- A gloved finger slides a balance's glass side door by this part; moving the door takes up to 3 N.
- It sits on the outer face of 3 mm glass. Take that face as z = 0, outward positive.
- The glass has two 6.6 mm holes, 44 mm apart, one above the other.
- M3 screws come through them from a stop on the inside, which covers the glass behind the whole of this part, and reach z = 4. Sleeves on the stop fill the holes and end just short of z = 0.
- The instrument's side is 10.5 mm out from the glass; nothing should stand beyond it.
- The screws come out whenever the door is washed. Wiped with alcohol.
- Two per balance: 6,000 a year.

The screws will be undone many times, so threads cut straight into plastic would wear. The handle is moulded in ABS with a 4 mm hole, 4 mm deep, at each screw for a pressed-in M3 insert. A narrower hole runs 2 mm further, so a long screw doesn't bottom.

It is 56 mm long, 11 wide and 8 high, which gives a gloved finger an edge to push and stays inside the 10.5 mm limit. The sides taper by 4° and the outer edges are rounded to 1.2 mm.

Between the inserts the back is cored out 6 mm deep. That leaves 2 mm of roof and about 2 mm of side wall, so the face shouldn't sink there, and the hollow lies against the glass, hidden by the stop. The ends are thicker, with 3.5 to 5 mm of plastic between each insert's hole and the outside, and may sink slightly. Everything draws in one direction from a simple two-part mould.

CAD program (CadQuery, mm):

```python
"""Side handle."""

from math import radians, tan
import cadquery as cq

SIDE_HANDLE = (56, 11, 8)
HANDLE_SCREWS = [(-22, 0), (22, 0)]
INSERT_D = 4
INSERT_L = 4


def slope(degrees):
    return tan(radians(degrees))


def rounded(length, width, radius):
    return cq.Sketch().rect(length, width).vertices().fillet(radius)


size = SIDE_HANDLE

long, wide, high = size
handle = (
    cq.Workplane("XY")
    .placeSketch(rounded(long, wide, 2.5))
    .extrude(high, taper=4)
    .faces(">Z")
    .edges()
    .fillet(1.2)
)

pocket = (
    cq.Workplane("XY")
    .placeSketch(rounded(2 * HANDLE_SCREWS[1][0] - 2 * INSERT_D, wide - 4, 1))
    .extrude(high - 2, taper=3)
)
handle = handle.cut(pocket)

# for M3 inserts
core_r = (INSERT_D - 0.5) / 2
insert_hole = (
    cq.Workplane("XZ")
    .polyline([
        (0, 0),
        (INSERT_D / 2, 0),
        (INSERT_D / 2, INSERT_L),
        (core_r + (high - 2 - INSERT_L) * slope(0.5), INSERT_L),
        (core_r, high - 2),
        (0, high - 2),
    ])
    .close()
    .revolve(360, (0, 0), (0, 1))
)
for x, y in HANDLE_SCREWS:
    handle = handle.cut(insert_hole.translate((x, y, 0)))

result = handle
```
